In a camera's tilt drive, the motor's flatted shaft, 6 mm across and 4 over the flats, sits in a slot across the end of an 8 mm output shaft. At 1.3 N m the flats try to spread the two prongs beside the slot, with about 430 N. Something must hold them together, and also keep a ball bearing from creeping toward that end. From the shaft's end, the slot is 8 mm deep and the bearing begins at 10.5 mm. The bearing's inner ring is 10.6 mm outside and its outer ring begins at 11 mm. A fixed shoulder of 14 mm bore surrounds the place. It runs dry inside a sealed can; 100 a year.

A plain ring round the prongs answers both needs. It is turned from stainless 316 bar, 12 mm outside, with a bore 0.04 mm over the shaft for retaining compound. That leaves 1 mm all round to the fixed shoulder.

It is 9.5 mm long, begins 1 mm from the shaft's end and reaches the bearing, so it covers 7 mm of the slot. Its two walls there have 2 × 2 × 7 = 28 mm², and 430 N gives about 15 MPa.

At the bearing the outside is chamfered by 1 mm, down to 10 mm. The ring then touches only the inner race and cannot rub on the outer one. Being bonded, it needs no screw or pin, for which there is no room.

CAD program (CadQuery, mm):

```python
"""Tilt sleeve. Keeps the prongs of the shaft from spreading, and the bearing on it.
z = 0 is the motor's face, 5 mm before the shaft's end; z rises toward the bearing"""

import cadquery as cq

BOND, K5 = 0.04, 0.006  # play of a bonded seat, and what a journal has over its bearing's bore
EDGE = 0.4
TILT_BORE = 8
TILT_BEARING_AT = 15.5
TILT_JOURNAL_D = TILT_BORE + K5
SLEEVE_D = 12
SLEEVE_AT = 6

sleeve = (
    cq.Workplane("XY", origin=(0, 0, SLEEVE_AT))
    .circle(SLEEVE_D / 2)
    .extrude(TILT_BEARING_AT - SLEEVE_AT)
    .faces("<Z").edges().chamfer(EDGE)
    .faces(">Z").edges().chamfer(1)
    .faces(">Z").workplane().hole(TILT_JOURNAL_D + BOND)
    .faces(">Z").edges(cq.selectors.RadiusNthSelector(0)).chamfer(0.2)
)

result = sleeve
```
